Under the nose of our patrol robot hang the bumper's guides, switches and some leads. Design the cover that hides them and takes the odd knock from a shoe. It also carries a blue 8 mm panel lamp that lights the floor at one side.

Measure from the chassis's underside, the centre line and the drive axle. Four M4 threaded posts end 40 mm down, 45 mm either side, at 160 and 230 mm ahead. The mechanism hangs 21 mm down at most and spans 95 mm either side, from 183.5 to 270 mm ahead; its guide blocks, at the front, reach 16 mm down. The bumper and its rubber pads reach 13 mm down. At full stroke the pads meet the guide blocks, 270 mm ahead; a hard hit squeezes them by 3 mm and brings the bumper itself in to 273 mm. Down to the posts' ends, the casters leave 115 mm free either side. Two front panel screws, 30 mm either side and 260 mm ahead, must be reachable with the cover on. We build 120 a year.

At 120 a year a sheet part needs no tool, so this is a shallow tray of 1.5 mm 5052 aluminium, laser-cut, bent and powder-coated. Its floor is 184 mm wide and lies on the four posts, held through 4.5 mm holes.

The sides rise 32 mm and lean out by 30 degrees. That clears the guides inside, stays within 111 mm of the centre line, and gives the lamp a face that already points down at the floor. The lamp's 8.2 mm hole is in one side, 16 mm up.

In front a 25 mm lip stands 271 mm ahead, 2 mm behind the bumper when its pads are squeezed. It ends just below the guides, and the pads pass 3.5 mm above it. Lip and sides are separate flaps with open corners, so neither bend runs into the other and nothing is welded. Two 8.5 mm holes let a hex key through to the panel screws.

CAD program (OpenSCAD, mm):

```openscad
// Nose guard. z = 0 is its floor's underside, 41.5 mm below the chassis's underside; ahead is -Y.

$fn = 96;

CLEAR_4 = 4.5;
GUARD_W = 184;
GUARD_FRONT = -271;
GUARD_BACK = -145;
GUARD_T = 1.5;
GUARD_LEAN = 30;
GUARD_SIDE = 32;
GUARD_LIP = 25;
GUARD_POSTS = [for (x = [-45, 45], y = [-230, -160]) [x, y]];
LAMP_Y = -255;
LAMP_RISE = 16;
LAMP_D = 8;
END_NUT = [124, 260];
PANEL_NUT_X = 30;
PANEL_NUTS = [for (x = [-PANEL_NUT_X, PANEL_NUT_X]) [x, -END_NUT.y]];

x = GUARD_W / 2;
lean = tan(GUARD_LEAN);
inside = GUARD_FRONT + 2 * GUARD_T;
eps = 0.1;

function left(a, b) = let (w = (b - a) / norm(b - a)) [-w.y, w.x];

// One face of a sheet with left-hand bends: depth is measured from its outer face, r is the outside radius.
function bent_face(points, depth, r, steps = 24) =
    let (
        n = len(points) - 1,
        lefts = [for (i = [0:n - 1]) left(points[i], points[i + 1])]
    )
    [
        points[0] + depth * lefts[0],
        for (i = [1:n - 1])
            let (
                a = lefts[i - 1],
                b = lefts[i],
                centre = points[i] + (a + b) * r / (1 + a * b),
                start = atan2(-a.y, -a.x),
                turn = acos(a * b)
            )
            for (k = [0:steps])
                let (angle = start + turn * k / steps)
                centre + (r - depth) * [cos(angle), sin(angle)],
        points[n] + depth * lefts[n - 1]
    ];

// Section of a bent sheet: its face to the right of the way runs through the corners, and r is the inside radius.
module bent(points, t, r) {
    outer = bent_face(points, 0, r + t);
    inner = bent_face(points, t, r + t);
    polygon(concat(outer, [for (i = [len(inner) - 1:-1:0]) inner[i]]));
}

module holes(points, d) {
    for (p = points)
        translate([p.x, p.y, -eps])
            cylinder(d = d, h = GUARD_T + 2 * eps);
}

module sides() {
    translate([0, GUARD_BACK, 0])
        rotate([90, 0, 0])
            linear_extrude(GUARD_BACK - inside - 1)
                bent([
                    [-x - GUARD_SIDE * lean, GUARD_SIDE],
                    [-x, 0],
                    [x, 0],
                    [x + GUARD_SIDE * lean, GUARD_SIDE]
                ], GUARD_T, GUARD_T);
}

module lip() {
    rotate([90, 0, 90])
        linear_extrude(2 * (x - 3), center = true)
            bent([
                [GUARD_FRONT, GUARD_LIP],
                [GUARD_FRONT, 0],
                [inside + 5, 0]
            ], GUARD_T, GUARD_T);
}

module front() {
    translate([0, GUARD_FRONT + GUARD_T, 0])
        rotate([90, 0, 0])
            linear_extrude(GUARD_T)
                polygon([
                    [-x - 2, 8], [3 - x, 8], [3 - x, 3],
                    [x - 3, 3], [x - 3, 8], [x + 2, 8],
                    [x + GUARD_LIP * lean - 2, GUARD_LIP],
                    [2 - x - GUARD_LIP * lean, GUARD_LIP]
                ]);
}

difference() {
    union() {
        sides();
        lip();
        front();
    }
    holes(GUARD_POSTS, CLEAR_4);
    holes(PANEL_NUTS, 8.5);
    // Lamp hole, square to the leaning side
    translate([x + LAMP_RISE * lean, LAMP_Y, LAMP_RISE])
        rotate([0, 90 + GUARD_LEAN, 0])
            cylinder(d = LAMP_D + 0.2, h = 8, center = true);
}
```
